This part joins the upright tube of a candlestick telephone to its wooden base.

- Tube: brass, 18 mm outside, 15 mm bore, joined to this part for good. A switch rod moves along its axis, so the bore must stay open.
- Base: oak, flat on top (the datum). Round the tube's axis it has a socket 22.5 mm across and 4.5 mm deep, with a 14 mm well going on down.
- A 4 mm hole for leads comes up through the oak 26 mm from the axis, at 90 degrees. It must stay uncovered.
- Worst load: 100 N downwards, 45 mm from the axis, at 180 degrees.
- The column must come off the base with a screwdriver.
- It is in plain view and should look finished.
- 800 a year.

The lead hole's edge is 24 mm from the axis, so a 45 mm disc is about as wide as fits, and width is what resists the off-centre load. About the disc's edge that load leaves 100 x (45 - 22.5) = 2.25 Nm. Shared among three wood screws by their distance from that edge, the hardest-worked one pulls about 40 N.

The disc is 2 mm thick with a 1.2 mm rounded rim. Below it a hub, 22 mm across and 4 mm long, drops into the oak's socket and centres the column. The tube enters an 18.1 mm bore, 5 mm deep, and lands on a 1 mm ledge; the 0.1 mm of play is for braze. The ledge's 15 mm hole continues the tube's bore.

It is turned from brass bar, which brazes to the tube and takes the same nickel plate. The three 2.8 mm screw holes, on a 16.5 mm radius, are drilled after brazing, so the ring can go on at any angle.

The model, in FreeCAD:

```python
"""Flange."""

import math

import FreeCAD as App
import Part
from FreeCAD import Vector

wood_clear = 2.8
shaft_d = 18
shaft_wall, shaft_sunk, braze_play = 1.5, 3, 0.1
shaft_bore = shaft_d - 2 * shaft_wall
flange_d, flange_t = 45, 2
hub_d, hub_l = 22, 4

flange = Part.makeCylinder(flange_d / 2, flange_t)
top_edges = [e for e in flange.Edges if e.BoundBox.ZMin > flange_t / 2]
flange = flange.makeFillet(1.2, top_edges)
hub = Part.makeCylinder(hub_d / 2, hub_l, Vector(0, 0, -hub_l))

bore = Part.makeCylinder(shaft_bore / 2, hub_l + flange_t, Vector(0, 0, -hub_l))
socket = Part.makeCylinder(
    (shaft_d + braze_play) / 2, flange_t + shaft_sunk, Vector(0, 0, -shaft_sunk)
)

screw_holes = []
for i in range(3):
    a = math.radians(75 + i * 120)
    pos = Vector(16.5 * math.cos(a), 16.5 * math.sin(a), 0)
    screw_holes.append(Part.makeCylinder(wood_clear / 2, flange_t, pos))

result = flange.fuse(hub).cut([bore, socket] + screw_holes).removeSplitter()
Part.show(result)
```
